When the mains drops out, this part alone must feed a 916 W converter for 10 ms, starting at 390 V and ending no lower than 320 V. It stands on a 1.6 mm board in a stream of cooling air, on two 2 mm holes 10 mm apart; an insulated floor lies 5.1 mm below the board's top and a lid 72 mm above it. From the part's centre, earthed screw heads of 5.6 mm sit at (12.2, 19.5) and (16, −13) mm, 2.5 mm of clearance is wanted to them, and a choke begins at 19.2 mm along the first axis. One per module makes 200,000 a year.

The energy sets the value: 916 W × 10 ms = 9.2 J. Between 390 and 320 V, 560 µF gives 13.9 J, and 11.1 J if it is 20% low, before a little is lost to ripple. A 450 V aluminium electrolytic covers the 390 V.

The nearer screw is 20.6 mm from the centre. Less half its head and the 2.5 mm clearance, 15.3 mm remains, so the can is 30 mm in diameter and leaves 2.8 mm. That is thin, since the can counts as live; one 1 mm over size would leave 2.3, less than is wanted. The volume goes into height instead, 50 mm of the 72 available. Since makers commonly allow a can that extra 1 mm of diameter, the board's designer is asked to move both holes 1 mm away from the choke; even a 31 mm can then keeps 3.1 mm from the nearer screw. The can and its leads move together, so the part's own shape is the same at either place.

The snap-in terminals are the short kind, 4 mm. They pass the board and stop 1.1 mm above the insulated floor.

The part in OpenSCAD (millimetres):

```openscad
// Bulk capacitor.

$fn = 96;

BULK_LEADS = [[-5, 0, 2], [5, 0, 2]];

can_r = 15;
can_h = 50;
can_fillet = 1;

module leads(places, length, top = 1) {
    for (p = places)
        translate([p[0], p[1], -length])
            cylinder(h = top + length, r = p[2] / 2 - 0.15);
}

module can() {
    rotate_extrude()
        intersection() {
            translate([-can_r, 0])
                offset(r = can_fillet)
                    offset(delta = -can_fillet)
                        square([2 * can_r, can_h]);
            square([can_r, can_h]);
        }
}

union() {
    can();
    leads(BULK_LEADS, length = 4);
}
```
